- Closes the top of a radial fan in a robot vacuum cleaner and leads air into it from the dust box above.
- Datum: fan axis and floor, mm.
- Fan housing: spiral wall, top edge at z 27.3, with an outlet duct from x -12 to 24 that ends at y 59. Inside, the wall follows three arcs anticlockwise from the cutwater at (0, 31): radius 33 about (0, -2) to (0, -35), 39 about (0, 4) to (39, 4), and 60 about (-21, 4) to the duct's side at x 24. From the cutwater a straight wall runs to the duct's other side at (-12, 43). Bosses for 2.2 mm thread-forming screws, heads 4.2 across, at (-27.6, 25.6), (-31.9, -24.4), (36.9, -21.8), (37.3, 35.0).
- Impeller: 56 across, blades up to z 26.5, hub up to z 28.5, end of its shaft at z 29.3, 8,700 rpm.
- Dust box: flat underside at z 34 with a 28 mm hole on the axis, ringed by soft foam 3 thick that seals when squeezed to 2.
- Motor leads, 1.2 thick, leave along the floor (z 7.8) through a slot in the spiral wall at x 39, centred on y 0, open to the top, 4.2 wide there and 3.5 at the floor.
- With the dust box out, fingers must not reach the impeller.
- About 350 Pa; 200,000 a year.

Pressure and foam put only a few newtons on this cover, so a 1.5 mm ABS moulding is stiff enough. Its flange follows the spiral at z 27.3 and runs 0.8 above the outer part of the blades, to limit leakage over them. A lip 1.2 deep sets it inside the wall, and four screws hold it.

From the flange a cone rises to an inlet 28 across at z 32. That leaves the 2 mm in which the foam seals. A grille spans the inlet, with six spokes 1.2 wide, a ring and a small centre disc. The ring leaves 6.4 to the inlet's edge, and the grille's underside clears the end of the shaft by 1.2. It lies where the mould's halves meet, so it needs no slide.

The slot for the leads would leak air over its whole height. A tongue, 3.8 wide, hangs from the cover into the slot and ends 1.8 above the floor, just over the wires. It narrows to 3.5 at its tip, where the slot leaves it about 0.05 a side. The tolerances of two mouldings can use that up, and the tongue then binds before the flange is down. Its sides must lean by 1 degree like the slot's, not 0.5, which keeps 0.2 a side down to the tip.

CAD program (build123d, mm):

```python
"""Fan cover."""

import math
from build123d import *

WALL = 1.8  # shells
THIN = 1.5  # inner housings
DRAFT = 1  # degrees
RIB_DRAFT = 0.6  # degrees, on ribs, bosses and bores
UNDER = 6  # floor clearance
FLOOR = UNDER + WALL
SCREW_HOLE = 2.5
SPIRAL_ARCS = [((0, -2), 33), ((0, 4), 39), ((-21, 4), 60)]  # centres and radii
DUCT_X, DUCT_Y, SPIRAL_TOP = (-12, 24), 59, 27.3
FAN_BOSSES = [(0, 135), (0, 215), (1, 325), (2, 28)]  # arc and angle
INLET_D, INLET_TOP = 28, 32
WIRE = 1.2


def polar(radius, angle, about=(0, 0)):
    return (about[0] + radius * math.cos(math.radians(angle)), about[1] + radius * math.sin(math.radians(angle)))


def lean(height, angle=DRAFT):
    return abs(height) * math.tan(math.radians(angle))


FAN_SCREWS = [polar(SPIRAL_ARCS[arc][1] + 6, a, SPIRAL_ARCS[arc][0]) for arc, a in FAN_BOSSES]
CUT = Mode.SUBTRACT
UP = (Align.CENTER, Align.CENTER, Align.MIN)


def oblong(x0, x1, y0, y1, radius=0, grow=0):
    with BuildSketch() as outline:
        with Locations(((x0 + x1) / 2, (y0 + y1) / 2)):
            if radius:
                RectangleRounded(x1 - x0 + 2 * grow, y1 - y0 + 2 * grow, radius + grow)
            else:
                Rectangle(x1 - x0 + 2 * grow, y1 - y0 + 2 * grow)
    return outline.sketch


def profile(points, plane=Plane.XZ):
    with BuildSketch(plane) as outline:
        with BuildLine():
            Polyline(*points, close=True)
        make_face()
    return outline.sketch


def prism(outline, root, tip, angle=DRAFT):
    """The outline at height root, drawn in by the draft on its way to height tip."""
    with BuildPart() as solid:
        extrude(outline.moved(Pos(0, 0, root)), abs(tip - root), dir=(0, 0, math.copysign(1, tip - root)))
        if angle:
            sides = [face for face in solid.faces() if abs(face.normal_at().Z) < 0.01]
            draft(sides, Plane.XY.offset(root), angle * math.copysign(1, tip - root))
    return solid.part


def block(outline, root, tip, angle=DRAFT, mode=Mode.ADD):
    add(prism(outline, root, tip, angle), mode=mode)


def boss(spots, d, root, tip, angle=RIB_DRAFT, mode=Mode.ADD):
    """Round posts, d across at the tip and wider toward the root."""
    radii = [d / 2 + lean(tip - root, angle), d / 2]
    with Locations(*[(x, y, min(root, tip)) for x, y in spots]):
        if angle:
            Cone(*(radii if root < tip else radii[::-1]), abs(tip - root), align=UP, mode=mode)
        else:
            Cylinder(d / 2, abs(tip - root), align=UP, mode=mode)


def bore(spots, d, mouth, end, angle=0, lead=0):
    """Holes, d across at their end, with a lead-in at the mouth."""
    boss(spots, d, mouth, end, angle, CUT)
    if lead:
        boss(spots, d + 2 * lean(end - mouth - math.copysign(lead, end - mouth), angle), mouth, mouth + math.copysign(lead, end - mouth), 45, CUT)


def spiral_outline(grow=0):
    """The fan's spiral and its duct, about the fan's axis."""
    (a, ra), (b, rb), (c, rc) = SPIRAL_ARCS
    left, right, end = DUCT_X[0] - grow, DUCT_X[1] + grow, DUCT_Y + grow
    first = 45 + math.degrees(math.acos((ra / math.sqrt(2) - grow) / (ra + grow)))  # the cutwater leaves at 45 degrees
    last = math.degrees(math.acos((right - c[0]) / (rc + grow)))
    tip = polar(ra + grow, first, a)
    with BuildSketch() as outline:
        with BuildLine():
            CenterArc(a, ra + grow, first, 270 - first)
            CenterArc(b, rb + grow, 270, 90)
            CenterArc(c, rc + grow, 0, last)
            Polyline(polar(rc + grow, last, c), (right, end), (left, end), (left, sum(tip) - left), tip)
        make_face()
    return outline.sketch


top, inlet = SPIRAL_TOP + THIN, INLET_D / 2
wall = SPIRAL_ARCS[1][1]
with BuildPart() as cover:
    with BuildSketch(Plane.XY.offset(SPIRAL_TOP)):
        add(spiral_outline(THIN))
        for spot, (_, angle) in zip(FAN_SCREWS, FAN_BOSSES):
            with Locations(Location(spot, angle + 180)):
                Circle(3)
                Rectangle(5.5, 6, align=(Align.MIN, Align.CENTER))
        Circle(inlet + 8, mode=CUT)
    extrude(amount=THIN)
    revolve(profile([(inlet + 8, SPIRAL_TOP), (inlet + 8.6, top), (inlet + 3, INLET_TOP), (inlet, INLET_TOP), (inlet, INLET_TOP - THIN), (inlet + 2.4, INLET_TOP - THIN)]), Axis.Z)
    with BuildSketch(Plane.XY.offset(INLET_TOP - THIN)):  # finger guard
        Circle(7.6)
        Circle(6.4, mode=CUT)
        with PolarLocations(0, 3):
            Rectangle(INLET_D + 1, 1.2)
        Circle(2.5)
    extrude(amount=THIN)
    with BuildSketch(Plane.XY.offset(SPIRAL_TOP)):  # a lip sets it in the spiral
        add(spiral_outline(-0.2))
        add(spiral_outline(-1.3), mode=CUT)
    extrude(amount=-1.2)
    block(oblong(wall - 0.2, wall + THIN - 0.1, -1.9, 1.9), SPIRAL_TOP, FLOOR + WIRE + 0.6, DRAFT / 2)  # a tongue closes the slot over the leads
    bore(FAN_SCREWS, SCREW_HOLE + 0.2, top, SPIRAL_TOP)

result = cover.part
```
